Upper body of a robot vacuum, between base and lift-off dome; 50,000 a year. Millimetres from the body's centre on the floor; front −y, left +x, angles from the front.
- Base: joint z 23.5, radius 134.5; 2.6 screws from below, radius 123, at ±17, ±92, ±126, ±149°.
- Dome: edge radius 130.2, seat z 37.7; inner sphere radius 290.6, top z 67.4. Magnets 8 x 2 above (±85, −19), z 49.9, and (0, −110), z 41.1. It holds the bin down on its gaskets, against 4 N. A fingertip lifts it at 180°.
- Bin: flange 109 x 82, centre y 13, lifts out by hand.
- Obstacle sensors: 10 mm rings, ±34° and ±68°, z 30.6, facing outward with a wide view.
- Dock receiver: 10.4 lens at 0°, z 30.6; 3 mm lamp beside it.
- Lamp board: under the deck at (34, −71.5). Its lamp and remote receiver look out through two 8 mm windows of the dome, at 23.5°, radius 89, and 26°, radius 76.5; their 10.6 sockets reach down through the deck.
- Jack and switch: 106°. Exhaust: 161°, from the fan's spout, which ends at (40, 117) under a cover with its top at z 33.
- Wheel arms push up at (±76, 21), z 36.8: 12 N at worst.

The housing is one PC-ABS moulding, parted at its lower edge: a rim 2.6 mm thick and a domed deck of 2.2 mm that lies 0.4 mm under the dome. The bin's well and finger pockets, the screw bosses and the wheel stops all hang from the deck, so they draw straight.

The sensor openings need slides. Each sensor recess flares from 12 to 19.5 mm, about 40 degrees a side. That gives the eye its view, and it lets one slide pulled straight forward release the recesses at ±34° together with the dock openings. The ring holes point along their own radii, askew to the slides, so they are drilled at 10 mm afterwards.

The housing's own magnets sit under a 1 mm skin, so the deck stays closed and the dome still holds. A notch 24 mm wide at the back leaves 12 mm of height under the dome's edge for a fingertip. The wheel stops are ribs crossed in plan, so 12 N only compresses them.

The part in CadQuery (millimetres):

```python
"""Top housing. The matt rim with the deck that lies under the dome."""

import math
import cadquery as cq

SIDES = (1, -1)  # left, right
DOME_WALL = 2.6
RIM_WALL = 2.6
WALL = 2.2
THIN = 1.6
DRAFT = 1.0
RIB_DRAFT = 0.6
PILOT = 2.15
BOSS = 5.5
PILOT_DEPTH = 7.5
LEAD_IN = 0.3
GLUE_GAP = 0.1
RADIUS, HEIGHT = 135, 70
DOME_R, SEAM_Z, SEAT_Z, SEAM_GAP = 130.2, 39.5, 37.7, 0.8
CROWN_R = (DOME_R**2 + (HEIGHT - SEAM_Z) ** 2) / (2 * (HEIGHT - SEAM_Z))
SPLIT_Z, SHOULDER_Z, LEDGE_Z = 23.5, 32, 35.8
DECK_TOP, DECK_UNDER = 3, 5.2  # depths below the dome's face
WINDOW_D, WINDOW_AT = 8, [(23.5, 89), (26, 76.5)]  # lamp and receiver: angle from the front, radius
SENSOR_ANGLES, SENSOR_Z = (34, 68, -34, -68), 30.6
RECESS_R, RECESS_BACK, RECESS_MOUTH, SEAT_R = 130.6, (12, 10.4), (19.5, 10.8), 127.8
RING_D = 10
EYE_D = 6
LENS_D, LENS_R, BEACON_D, BEACON_AT = 10.4, 130, 3.4, (8.2, 2.6)
HOUSING_SCREW_R, HOUSING_SCREW_ANGLES = 123, [s * a for a in (17, 92, 126, 149) for s in SIDES]
MAGNET_D, MAGNET_H, MAGNET_SKIN = 8, 2, 1  # 4.5 N a pair through the deck's skin, against 4 N of the bin's gaskets
MAGNETS = [(85, -19), (-85, -19), (0, -110)]  # all lie far from the notch, so that 3 N there peel the dome off
NOTCH, NOTCH_R, NOTCH_Z = (24, 20), 120.5, SPLIT_Z + WALL  # a fingertip lifts the dome at the back: 12 high, 10 deep
AXLE_Y = 21
WHEEL_D = 45
SPUR_M = 0.8
FINAL_TEETH = 28
GEARBOX_WALL = 1.8
WELL_X, WELL_FRONT, WELL_BACK, STOP_X = 100, AXLE_Y - 25.5, AXLE_Y + 26.5, 76
BIN = (106, 79)
BIN_Y = 13
BIN_ROUND = 10
FLANGE = (BIN[0] + 2 * THIN, BIN[1] + 2 * THIN)
GRIP = (28, 123)
GRIP_Z = 42.5
FAN_Y = 90
FAN_TURN = -107
SCROLL_TOP = 31.2
SPOUT_X = -37.5
EXHAUST_Y, EXHAUST_W, VENTS, VENT, VENT_PITCH, VENT_TOP = 30.6, 30, 5, (7, 4.3), 5.7, 33.7  # a box leads the spout to slots in the rim
LAMP_AT = (34, -71.5)
LAMP_SCREW = (5, 10.5)
LAMP_Z = 46.5
POWER_ANGLE = 106
POWER_R = 119.5
POWER_Z = 22.4
POWER_T = 1.2
JACK_AT = (-8, -4.5)
JACK = (9, 14.4, 10.8)
SLIDER_AT = (5.5, -4)
SLIDER = (12.6, 6.6, 6.4)


def crown(r, depth=0):
    """Height of the dome's sphere at radius r, or of the sphere that lies depth below it."""
    return HEIGHT - CROWN_R + math.sqrt((CROWN_R - depth) ** 2 - r**2)


def crown_radius(z, depth=0):
    return math.sqrt((CROWN_R - depth) ** 2 - (z - HEIGHT + CROWN_R) ** 2)


def pos(x, y, z=0):
    return cq.Location((x, y, z))


def turn(angle):
    return cq.Location((0, 0, 0), (0, 0, 1), angle)


def around(angle, r, z=0):
    """A place at an angle from the front; its -y points outward."""
    return turn(angle) * pos(0, -r, z)


def facing(angle):
    """A place in the rim; its z points outward and its y up."""
    return around(angle, 0, SENSOR_Z) * cq.Location((0, 0, 0), (1, 0, 0), 90)


def both(x, y):
    return [pos(s * x, y) for s in SIDES]


def placed(body, *places):
    """Copies of a body, one at each place."""
    return cq.Workplane(obj=cq.Compound.makeCompound([body.val().moved(place) for place in places]))


def magnet_z(at):
    """Where a magnet of the dome lies on the deck."""
    return round(crown(math.hypot(*at) + MAGNET_D / 2 + 1.7, DOME_WALL) - MAGNET_H - 0.3, 1)


FINAL_ROOM = SPUR_M * FINAL_TEETH / 2 + 1.3
BUMP_Z = WHEEL_D / 2 + FINAL_ROOM + GEARBOX_WALL
EXHAUST = pos(0, FAN_Y) * turn(FAN_TURN) * pos(SPOUT_X, EXHAUST_Y)  # the spout's mouth; the air leaves along its -x
POWER = around(POWER_ANGLE, POWER_R)
HOUSING_SCREWS = [around(a, HOUSING_SCREW_R) for a in HOUSING_SCREW_ANGLES]
WINDOWS = [around(angle, r) for angle, r in WINDOW_AT]
LAMP_SCREWS = [pos(*LAMP_AT) * at for at in both(*LAMP_SCREW)]


def lean(height, draft):
    return abs(height) * math.tan(math.radians(draft))


def rectangle(size, corner=0):
    outline = cq.Sketch().rect(*size)
    return outline.vertices().fillet(corner) if corner else outline


def block(size, start, end, corner=0, draft=DRAFT):
    """A drafted rectangle whose sizes hold at the start."""
    return (
        cq.Workplane(origin=(0, 0, start))
        .placeSketch(rectangle(size, corner))
        .extrude(end - start, taper=draft)
    )


def rib(size, root, tip, corner=0, draft=RIB_DRAFT):
    """A drafted rectangle whose sizes hold at its tip."""
    more = lean(tip - root, draft)
    return block((size[0] + 2 * more, size[1] + 2 * more), root, tip, corner and corner + more, draft)


def boss(d, root, tip, draft=RIB_DRAFT):
    """A drafted round whose diameter holds at its tip."""
    height = abs(tip - root)
    return cq.Workplane(
        obj=cq.Solid.makeCone(
            d / 2 + lean(height, draft), d / 2, height, cq.Vector(0, 0, root), cq.Vector(0, 0, tip - root)
        )
    )


def rod(d, start, end):
    return cq.Workplane(origin=(0, 0, start)).circle(d / 2).extrude(end - start)


def turned(*points):
    """A polygon of (radius, z) revolved about z."""
    return cq.Workplane("XZ").polyline(points).close().revolve(360, (0, 0, 0), (0, 1, 0))


def pilot(mouth, floor):
    """The cored hole of a thread-forming screw, with a lead-in; its diameter holds at its mouth."""
    r, inside = PILOT / 2, mouth + LEAD_IN
    return turned(
        (0, mouth), (r + LEAD_IN, mouth), (r, inside), (r - lean(floor - inside, RIB_DRAFT), floor), (0, floor)
    )


def under_crown(depth, reach=128):
    """All that lies below the sphere at that depth, down to the housings' joint."""
    return (
        cq.Workplane("XZ")
        .moveTo(0, SPLIT_Z)
        .lineTo(reach, SPLIT_Z)
        .lineTo(reach, crown(reach, depth))
        .threePointArc((reach / 2, crown(reach / 2, depth)), (0, crown(0, depth)))
        .close()
        .revolve(360, (0, 0, 0), (0, 1, 0))
    )


def recess(reach=RADIUS + 1):
    """The flared recess of one obstacle sensor, in the coordinates of facing(angle)."""
    share = (reach - RECESS_R) / (RADIUS - RECESS_R)
    mouth = [a + (b - a) * share for a, b in zip(RECESS_BACK, RECESS_MOUTH)]
    return (
        cq.Workplane(origin=(0, 0, RECESS_R))
        .placeSketch(rectangle(RECESS_BACK, 2), rectangle(mouth, 2).moved(pos(0, 0, reach - RECESS_R)))
        .loft(ruled=True)
    )


def front_openings(reach=RADIUS + 1):
    """The holes of the dock receiver and of the beacon beside it, in the coordinates of facing(0)."""
    mouth, eye = RADIUS - 2, (EYE_D + GLUE_GAP) / 2
    receiver = turned(
        (0, SEAT_R - 0.5), (eye, SEAT_R - 0.5), (eye, LENS_R), (LENS_D / 2, LENS_R),
        (LENS_D / 2, mouth), (LENS_D / 2 + lean(reach - mouth, 8), reach), (0, reach),
    )
    return receiver.union(placed(boss(BEACON_D - 0.2, reach, SEAT_R - 0.5, DRAFT), pos(*BEACON_AT)))


def power_notches():
    """Openings of the jack and the main switch in the rim."""
    top, outward = POWER_Z + POWER_T, POWER_R - RADIUS + 1.5
    jack = rib((JACK[0] + 1.4, 7), SPLIT_Z, top + JACK[2] + 0.3, draft=DRAFT)
    slider = rib((SLIDER[0] - 2, 7), SPLIT_Z, top + SLIDER[2], draft=DRAFT)
    return placed(jack, POWER * pos(JACK_AT[0], outward)).union(
        placed(slider, POWER * pos(SLIDER_AT[0], outward))
    )


def bin_well(grow):
    """The well of the bin and its two finger pockets, grown by a wall."""
    well = block((FLANGE[0] + 1.9 + 2 * grow, FLANGE[1] + 1.9 + 2 * grow), HEIGHT, SPLIT_Z, BIN_ROUND + 2.5 + grow)
    pockets = block((GRIP[0] + 2 * grow, GRIP[1] + 2 * grow), HEIGHT, GRIP_Z - 0.9 * grow, 5 + grow)
    return well.union(pockets).translate((0, BIN_Y, 0))


def window_slot():
    outer, inner = (cq.Vector(*window.toTuple()[0]) for window in WINDOWS)
    middle, along = (outer + inner) * 0.5, outer - inner
    width = WINDOW_D + 5.4
    return (
        cq.Workplane(origin=(middle.x, middle.y, LAMP_Z + 2))
        .slot2D(along.Length + width, width, math.degrees(math.atan2(along.y, along.x)))
        .extrude(crown(inner.Length) + 2 - (LAMP_Z + 2), taper=DRAFT)
    )


def wheel_wells(root, tip):
    wells = placed(
        rib((THIN, WELL_BACK - WELL_FRONT + THIN), root, tip), *both(WELL_X, (WELL_FRONT + WELL_BACK) / 2)
    )
    for y, length in ((WELL_FRONT, 17), (WELL_BACK, 13.5)):
        wells = wells.union(placed(rib((length, THIN), root, tip), *both(WELL_X - length / 2, y)))
    return wells


def exhaust_cheeks(root, tip):
    return placed(rib((12, THIN), root, tip), *[EXHAUST * pos(-4, s * EXHAUST_W / 2) for s in SIDES])


def exhaust_slots():
    rows = [(i - (VENTS - 1) / 2) * VENT_PITCH for i in range(VENTS)]
    return placed(rib(VENT, SPLIT_Z, VENT_TOP, draft=DRAFT), *[EXHAUST * pos(-9.7, y) for y in rows])


def deck_underside():
    """All that hangs from the deck."""
    hanging = (
        wheel_wells(crown(WELL_X - 17), SPLIT_Z)
        # upper stops of the wheel modules
        .union(placed(rib((6, THIN), crown(STOP_X), BUMP_Z), *both(STOP_X, AXLE_Y)))
        .union(placed(rib((THIN, 5), crown(STOP_X), BUMP_Z), *both(STOP_X, AXLE_Y)))
    )
    for at in MAGNETS:
        z = magnet_z(at)
        hanging = hanging.union(placed(boss(MAGNET_D + 7.4, HEIGHT, z - THIN), pos(*at))).union(
            placed(boss(MAGNET_D + 3.2, z, z - MAGNET_SKIN - MAGNET_H - 0.5), pos(*at))
        )
    hanging = (
        hanging.union(placed(boss(BOSS, HEIGHT, LAMP_Z), *LAMP_SCREWS))
        .union(placed(boss(BOSS + 0.3, SEAM_Z + 2, SPLIT_Z), *HOUSING_SCREWS))
        .union(exhaust_cheeks(SEAM_Z + 2, SPLIT_Z))
        # closes the exhaust's box over the fan cover
        .union(placed(rib((THIN, EXHAUST_W), SEAM_Z + 2, SCROLL_TOP + 2), EXHAUST * pos(1, 0)))
        # walls and floor of the finger notch
        .union(
            placed(
                rib((NOTCH[0] + 2 * WALL, 18), SEAM_Z + 4, SPLIT_Z, 3 + THIN, DRAFT),
                around(180, NOTCH_R - THIN + 9),
            )
        )
        .union(bin_well(2))
    )
    room = under_crown((DECK_TOP + DECK_UNDER) / 2).union(rod(2 * RADIUS - RIM_WALL, SPLIT_Z, LEDGE_Z + 0.6))
    return hanging.intersect(room).union(
        placed(rib((1.2, 7.6), LEDGE_Z + 0.4, SPLIT_Z + 3.5), *[place * pos(0, -6.1) for place in HOUSING_SCREWS])
    )


lip, inner = DOME_R + SEAM_GAP, RADIUS - RIM_WALL
top_r, under_r = crown_radius(SEAT_Z, DECK_TOP), crown_radius(LEDGE_Z, DECK_UNDER)
housing = (
    cq.Workplane("XZ")
    .moveTo(0, crown(0, DECK_UNDER))
    .threePointArc((under_r / 2, crown(under_r / 2, DECK_UNDER)), (under_r, LEDGE_Z))
    .lineTo(inner - 1.5, LEDGE_Z)
    .lineTo(inner - 0.2, LEDGE_Z - 2)
    .lineTo(inner, SPLIT_Z)
    .lineTo(RADIUS, SPLIT_Z)
    .lineTo(RADIUS - lean(SHOULDER_Z - SPLIT_Z, DRAFT), SHOULDER_Z)
    .tangentArcPoint((lip + 0.4, SEAM_Z), relative=False)
    .lineTo(lip, SEAM_Z)
    .lineTo(lip - 0.05, SEAT_Z)
    .lineTo(top_r, SEAT_Z)
    .threePointArc((top_r / 2, crown(top_r / 2, DECK_TOP)), (0, crown(0, DECK_TOP)))
    .close()
    .revolve(360, (0, 0, 0), (0, 1, 0))
)

# sensor seats behind the rim
horn = (
    cq.Workplane(origin=(0, 0, LEDGE_Z + 0.6))
    .polyline([(-7.3, -SEAT_R), (-11, -inner - 0.1), (11, -inner - 0.1), (7.3, -SEAT_R)])
    .close()
    .extrude(SPLIT_Z - (LEDGE_Z + 0.6), taper=RIB_DRAFT)
)
housing = (
    housing.union(placed(horn, *[turn(a) for a in SENSOR_ANGLES]))
    .union(
        block((LENS_D + 3, 5.6), LEDGE_Z + 0.6, SPLIT_Z, draft=RIB_DRAFT)
        .translate((0, -SEAT_R - 2.8, 0))
    )
    .union(
        block((BEACON_D + 3, 5.6), LEDGE_Z + 0.6, SENSOR_Z - 0.6, draft=RIB_DRAFT)
        .translate((BEACON_AT[0], -SEAT_R - 2.8, 0))
    )
)

# openings of the rim
sensor = recess().union(rod(RING_D, SEAT_R - 0.5, RECESS_R))
housing = (
    housing.cut(placed(sensor, *[facing(a) for a in SENSOR_ANGLES]))
    .cut(placed(front_openings(), facing(0)))
    .cut(power_notches())
    .cut(exhaust_slots())
)

housing = housing.union(deck_underside())

# openings of the deck
housing = housing.cut(bin_well(0)).cut(
    placed(rib(NOTCH, SEAM_Z + 4, NOTCH_Z, 3, DRAFT), around(180, NOTCH_R + NOTCH[1] / 2))
)
for at in MAGNETS:
    z = magnet_z(at)
    housing = housing.cut(placed(boss(MAGNET_D + 3.8, HEIGHT, z, DRAFT), pos(*at))).cut(
        placed(rod(MAGNET_D + GLUE_GAP, z - MAGNET_SKIN, z - MAGNET_SKIN - MAGNET_H - 0.5), pos(*at))
    )
housing = (
    housing.cut(window_slot())
    .cut(placed(pilot(LAMP_Z, LAMP_Z + PILOT_DEPTH), *LAMP_SCREWS))
    .cut(placed(pilot(SPLIT_Z, LEDGE_Z + 1), *HOUSING_SCREWS))
)

result = housing
```
